Where a drone's rotor boom is clamped under its right wing, the clamp's bolts and the wing's main joint lie close together. One part has to tie both into the shell.

Datum: midway between the two clamp bolts, at the underside of their nut plate; x across, y aft, z up.
- Bolts M4 at x ±15, in 8 mm metal sleeves that end at z 0 and take the bolt tension.
- Nut plate 39 × 12 × 6, long side along x, closed in for good.
- Ribs with faces at x ±20.
- Main joint sleeve: 27.2 across, along x, axis at y 26, z 6.5.
- Skins' inner faces: about 9 below and 26 above at y 0; 12 below and 29 above at y 26.
- Loads: 215 N from the clamp with one rotor at full power; 270 N from the sleeve in a 4 g pull.

Outdoor use. 120 a year.

The sleeve passes 26 mm behind the bolts, so a single block can hold the nut plate in front and reach back round the sleeve. With skins that curve above and below, and bolt holes crossing a tunnel, it is a natural piece for nylon powder printing.

The front 20 mm is solid between the ribs up to 10 above the datum, with a 12.6 × 6.6 tunnel that stops the nut plate from turning. Slots for the bolt sleeves open to the sides, since a closed hole would leave only 0.75 mm of wall.

Behind that only two cheeks go on, each 8 wide, one against each rib. They are bored 27.5 for the sleeve and its adhesive, and end 7 mm behind it. Together they bond to it over about 1,370 mm², so 270 N is a light load. The gap between the cheeks saves weight where nothing needs support.

The part in build123d (millimetres):

```python
"""Right front hardpoint, drawn where it sits in the aircraft: the brief's datum is at x -430, y 476, z 167."""

import math
from bisect import bisect
from collections import namedtuple
from functools import cache
from build123d import *

Row = namedtuple("Row", "x lead trail parting crown belly above below full washout reflex", defaults=(0, 0))
SEAM_X = 205
TIP_X = 1015
BODY_ROWS = [
    Row(0, 10, 735, 154, 241, 97, 16, 31, 2.4),
    Row(20, 22, 735, 154, 240, 98, 13, 25, 2.3),
    Row(45, 62, 735, 155, 237, 101, 4, 8, 1.9),
    Row(80, 135, 735, 159, 231, 110, 1.4, 1.4, 1.2),
    Row(120, 222, 712, 165, 221, 125, 1.3, 1.3, 0.7),
    Row(160, 298, 684, 170, 210, 138, 1.2, 1.2, 0.3),
    Row(SEAM_X, 343, 678, 173, 200, 147, 1.1, 1.1, 0),
]
TIP_ROW = Row(TIP_X, 670, 850, 180, 191, 168, 1.1, 1.1, 0, 9, 6)  # the chord, and the washout and reflex that trim the wing
UP, DOWN = 1, -1
SKIN = 1
BOND = 0.15
PLAY = 0.2
LINING = SKIN + BOND  # depth of all that is bonded under a skin
M4_CLEAR = 4.5
TUBE_Z = 173.5
MAIN_TUBE_Y = 502
MAIN_TUBE = 25
REAR_TUBE = 12
SLEEVE_WALL = 1
SLEEVE_PLAY = 0.2
MAIN_SLEEVE, REAR_SLEEVE = (d + SLEEVE_PLAY + 2 * SLEEVE_WALL for d in (MAIN_TUBE, REAR_TUBE))
BOOM_X = 430
CLAMP_Y = (476, 640)
CLAMP_WIDTH = 40
BOLT_X = 15
HARDPOINT, NUT_PLATE, NUT_PLATE_Z, HARDPOINT_CHEEK = 20, (39, 12, 6), 167, 8
BOLT_SLEEVE = 8
RIB_RIM = 7
ON_FLOOR = (Align.CENTER, Align.CENTER, Align.MIN)


def faired(rows, x, first=None, last=None):
    """The row at x, on fair curves through the given rows that never overshoot them."""
    rates = [[(v - u) / (b[0] - a[0]) for u, v in zip(a, b)] for a, b in zip(rows, rows[1:])]
    between = [[2 * p * q / (p + q) if p * q > 0 else 0 for p, q in zip(a, b)] for a, b in zip(rates, rates[1:])]
    slopes = [first or rates[0], *between, last or rates[-1]]
    k = min(bisect([r[0] for r in rows], x), len(rows) - 1) - 1
    h = rows[k + 1][0] - rows[k][0]
    t = (x - rows[k][0]) / h
    return [(1 + 2 * t) * (1 - t) ** 2 * a + t * (1 - t) ** 2 * h * p + t * t * (3 - 2 * t) * b + t * t * (t - 1) * h * q
            for a, b, p, q in zip(rows[k], rows[k + 1], slopes[k], slopes[k + 1])]


@cache
def row(x):
    """The body is level at its middle and blends into the straight taper of the wing."""
    root = BODY_ROWS[-1]
    taper = [(b - a) / (TIP_X - SEAM_X) for a, b in zip(root, TIP_ROW)]
    if abs(x) >= SEAM_X:
        return Row(*(a + s * (abs(x) - SEAM_X) for a, s in zip(root, taper)))
    return Row(*faired(BODY_ROWS, abs(x), [1] + [0] * (len(root) - 1), taper))


def aerofoil(w, depth, edge, full=0):
    """Half thickness at w, the root of the share of the chord."""
    def swell(v):
        return v * (1 - v * v) * (1 + full * v * v)
    crest = math.sqrt(2 / (3 * (1 - full) + math.sqrt(9 * (1 - full) ** 2 + 20 * full)))
    return (depth - edge * crest ** 4) * swell(w) / swell(crest) + edge * w ** 4


def rise(r, w):
    """How far the section's middle line lies above its leading edge."""
    return r.washout * w ** 2 + r.reflex * w ** 8


def outside(x, w, side):
    r = row(x)
    depth, edge = (r.crown - r.parting, r.above) if side == UP else (r.parting - r.belly, r.below)
    return r.lead + (r.trail - r.lead) * w * w, r.parting + rise(r, w) + side * aerofoil(w, depth, edge, r.full)


def under(x, w, side, depth):
    """y and z of the surface that lies depth under the outside."""
    y, z = outside(x, w, side)
    wy, wz = (b - a for a, b in zip(outside(x, w - 0.0001, side), outside(x, w + 0.0001, side)))
    xy, xz = ((b - a) / 0.02 for a, b in zip(outside(x - 0.01, w, side), outside(x + 0.01, w, side)))
    ny, nz = side * wz / math.hypot(wy, wz), -side * wy / math.hypot(wy, wz)
    reach = depth * math.hypot(1, xy * ny + xz * nz)
    return y + reach * ny, z + reach * nz


def solve(short, a, b):
    """Where short() stops being true, between a and b."""
    for _ in range(26):
        middle = (a + b) / 2
        a, b = (middle, b) if short(middle) else (a, middle)
    return middle


def station(x, y, side, depth=0):
    return solve(lambda w: under(x, w, side, depth)[0] < y, 0, 1.1)


def steps(a, b, count):
    return [a + (b - a) * i / count for i in range(count + 1)]


def spline(points):
    return Edge.make_spline([Vector(p) for p in points], parameters=list(range(len(points))))


def contour(x, side, depth, front=None, back=None):
    """The section's curve at x, from the leading edge or y = front to the trailing edge or y = back."""
    a, b = station(x, front, side, depth) if front else 0, station(x, back or row(x).trail, side, depth)
    return spline([(x, *under(x, w, side, depth)) for w in steps(a, b, 20)])


def band(a, b):
    return Wire([a, Edge.make_line(a @ 1, b @ 1), b, Edge.make_line(b @ 0, a @ 0)])


def lofted(sections):
    return Solid.make_loft(sections, ruled=len(sections) == 2)


ACROSS = Location(Plane.YZ)  # stands a flat piece up across the span


def core_between(x0, x1, depth, front, back):
    """What lies inside, depth under both surfaces, between y = front(x) and y = back(x)."""
    return lofted([band(*(contour(x, side, depth, front(x), back(x)) for side in (UP, DOWN))) for x in steps(x0, x1, 4)])


def hardpoint(y, sleeved=False):
    """A block between the boom ribs, with a tunnel for the nut plate. The front one also ties both ribs to the main sleeve."""
    half, back = CLAMP_WIDTH / 2 - BOND, MAIN_TUBE_Y + MAIN_SLEEVE / 2 + RIB_RIM if sleeved else y + HARDPOINT / 2
    with BuildPart() as part:
        add(core_between(BOOM_X - half, BOOM_X + half, LINING, lambda x: y - HARDPOINT / 2, lambda x: back))
        with Locations((BOOM_X, y, NUT_PLATE_Z)):
            Box(CLAMP_WIDTH, NUT_PLATE[1] + 3 * PLAY, NUT_PLATE[2] + 3 * PLAY, align=ON_FLOOR, mode=Mode.SUBTRACT)
            with GridLocations(2 * BOLT_X, 0, 2, 1):
                Cylinder(M4_CLEAR / 2, 5 * NUT_PLATE[2], mode=Mode.SUBTRACT)
        with BuildSketch(Plane.XY.offset(NUT_PLATE_Z + 1)):
            with Locations([(BOOM_X + s * CLAMP_WIDTH / 2, y) for s in (-1, 1)]):
                SlotCenterToCenter(CLAMP_WIDTH - 2 * BOLT_X, BOLT_SLEEVE + PLAY)
        extrude(amount=-HARDPOINT, mode=Mode.SUBTRACT)
        with Locations((BOOM_X, y, NUT_PLATE_Z + NUT_PLATE[2] + 4)):
            Box(2 * (half - HARDPOINT_CHEEK), 2 * HARDPOINT, 50, align=ON_FLOOR, mode=Mode.SUBTRACT)
        if sleeved:
            with Locations((BOOM_X, y + HARDPOINT / 2, TUBE_Z)):
                Box(2 * (half - HARDPOINT_CHEEK), 100, 100, align=(Align.CENTER, Align.MIN, Align.CENTER), mode=Mode.SUBTRACT)
            with Locations(Pos(BOOM_X, MAIN_TUBE_Y, TUBE_Z) * ACROSS):
                Cylinder(MAIN_SLEEVE / 2 + BOND, CLAMP_WIDTH, mode=Mode.SUBTRACT)
    return part.part


def make_left_front_hardpoint():
    return hardpoint(CLAMP_Y[0], sleeved=True)


left = make_left_front_hardpoint()

with BuildPart() as part:
    mirror(left, about=Plane.YZ)

result = part.part
```
